Design the shell that ties an air brake chamber to its axle bracket. All depths run inward from the bracket face.

Two 15.9 mm studs, 120.7 mm apart, pull 7.9 kN each through heads inside, 38 mm along the circle by 19 mm radially. A rubber cup rolls in a 154 mm bore. Its bead, 7.5 mm thick at radius 84.5 and 9 mm at 88.5, is centred at 58.5 mm and needs 10 to 30 percent squeeze against a mating shell. A V clamp with 12° flanks bears at radius 87 to 89, at depth 51 mm at radius 87. It covers depths 46 to 70 mm, and its lips are 165 mm across inside.

A 15.9 mm rod pivots at 84.5 mm and tilts 3.5°. Round it a 47 mm dust disc slides on a flat at 9 mm, under a 45° cone meeting the floor at radius 36.7. This side breathes and drains. Road salt; 100,000 a year.

The stud pull bends the floor right beside the wall, so the floor sets the thickness: 4 mm S355, estimated at 275 MPa at full load and still to be tested. Blanking and drawing suit the volume.

The lower wall narrows from 162 to 151 mm outside, which brings the floor's corner to the edge of the stud heads, so their pull goes almost straight into the wall. The floor's middle is pressed in 5 mm as a 45° cone. That makes the flat for the dust disc and locates the cone over it. The 26 mm hole gives the rod 5 mm all round, only just more than the 4.9 mm that 3.5° needs.

The flange leans 10° outward to trap the bead. A 2 mm land is coined on its back to the clamp's 12°, because the bare lean slopes the wrong way. Four 6 mm vents sit 41 mm from the bracket face, with their edges 2 mm clear of the clamp.

CAD program (FreeCAD, mm):

```python
"""Housing. z = 0 is the middle of the clamped joint and the bracket face is at z = 58, so a depth in the brief is 58 - z."""

import FreeCAD as App
import Part
from FreeCAD import Vector
from math import copysign, cos, radians, sin, tan

WALL_R = 81
HOUSING_T = 4
RIM_R, LAND_R, GRIP = 89, 87, 7  # from LAND_R to the rim, the back of each flange is coined to the clamp's V
FLANGE_LEAN, FLANGE_BEND = 10, 3  # the flanges open outward and dovetail the bead
FORM_R, FORM_H = 110, 50  # the pressing is drawn on a form that runs on past its trim line
HOUSING_H, FLOOR_R, FLOOR_BEND = 58, 75.5, 7.5
TAPER_H, TAPER_BLEND = 20, 40
VENT_D, VENT_Z = 6, 17
VENTS = 4
SEAT_R, SEAT_TOP_R, SEAT_H, SEAT_BEND = 34.5, 29.5, 5, 4  # cone in the floor: carries the dust shield and centres its retainer
ROD_HOLE = 26  # lets the rod swing with the brake lever
STUD_SPAN = 120.7
STUD_HOLE = 16.3
WEDGE = 12

ORIGIN, AXIS = Vector(0, 0, 0), Vector(0, 0, 1)


def flange_z(r):
    """How far the back of a flange stands from the middle of the joint."""
    return GRIP - (LAND_R - r) * tan(radians(FLANGE_LEAN))


def wedge_z(r):
    """The same for the flanks of the clamp's V."""
    return GRIP + (LAND_R - r) * tan(radians(WEDGE))


def dish(corners, inset):
    """The solid form of a round pressing, from (r, z, bend radius) on its outer skin, less inset all round."""
    points = [Vector(r, 0, z) for r, z, _ in corners]
    arcs = []
    ends = []  # where the outline enters and leaves each corner
    for i, (_, _, bend) in enumerate(corners):
        back = (points[i - 1] - points[i]).normalize()
        ahead = (points[(i + 1) % len(points)] - points[i]).normalize()
        turn = ahead.cross(back).y  # positive where the form is convex
        corner = points[i] + (back + ahead) * (inset / turn)
        if not bend:
            arcs.append(None)
            ends.append((corner, corner))
            continue
        radius = bend - copysign(inset, turn)
        half = back.getAngle(ahead) / 2
        start = corner + back * (radius / tan(half))
        end = corner + ahead * (radius / tan(half))
        middle = corner + (back + ahead) * ((radius / sin(half) - radius) / (2 * cos(half)))
        arcs.append(Part.Arc(start, middle, end).toShape())
        ends.append((start, end))

    edges = []
    for i, arc in enumerate(arcs):
        edges.append(Part.LineSegment(ends[i - 1][1], ends[i][0]).toShape())
        if arc:
            edges.append(arc)
    return Part.Face(Part.Wire(edges)).revolve(ORIGIN, AXIS, 360)


def housing_form(inset):
    # the inset also leaves a core on the axis, which falls within the rod hole
    return dish([(0, HOUSING_H - SEAT_H, 0),
                 (SEAT_TOP_R, HOUSING_H - SEAT_H, SEAT_BEND), (SEAT_R, HOUSING_H, SEAT_BEND + HOUSING_T),
                 (FLOOR_R, HOUSING_H, FLOOR_BEND), (WALL_R, HOUSING_H - TAPER_H, TAPER_BLEND),
                 (WALL_R, flange_z(WALL_R), FLANGE_BEND), (FORM_R, flange_z(FORM_R), 0), (FORM_R, -FORM_H, 0),
                 (0, -FORM_H, 0)], inset)


# the ring of the die that coins the land on the flange
land_die = Part.Face(Part.makePolygon([
    Vector(LAND_R - 1, 0, wedge_z(LAND_R - 1)),
    Vector(RIM_R + 1, 0, wedge_z(RIM_R + 1)),
    Vector(RIM_R + 1, 0, 2 * GRIP),
    Vector(LAND_R - 1, 0, 2 * GRIP),
    Vector(LAND_R - 1, 0, wedge_z(LAND_R - 1)),
])).revolve(ORIGIN, AXIS, 360)

floor_holes = [
    Part.makeCylinder(ROD_HOLE / 2, 2 * HOUSING_H),
    Part.makeCylinder(STUD_HOLE / 2, 2 * HOUSING_H, Vector(-STUD_SPAN / 2, 0, 0)),
    Part.makeCylinder(STUD_HOLE / 2, 2 * HOUSING_H, Vector(STUD_SPAN / 2, 0, 0)),
]

housing = housing_form(0).cut(housing_form(HOUSING_T))
housing = housing.common(Part.makeCylinder(RIM_R, 2 * HOUSING_H))
housing = housing.cut(land_die)
for hole in floor_holes:
    housing = housing.cut(hole)

vent = Part.makeCylinder(VENT_D / 2, 3 * HOUSING_T,
                         Vector(WALL_R - 3 * HOUSING_T / 2, 0, VENT_Z), Vector(1, 0, 0))
for i in range(VENTS):
    housing = housing.cut(vent.rotated(ORIGIN, AXIS, i * 360 / VENTS))

result = housing
Part.show(result)
```
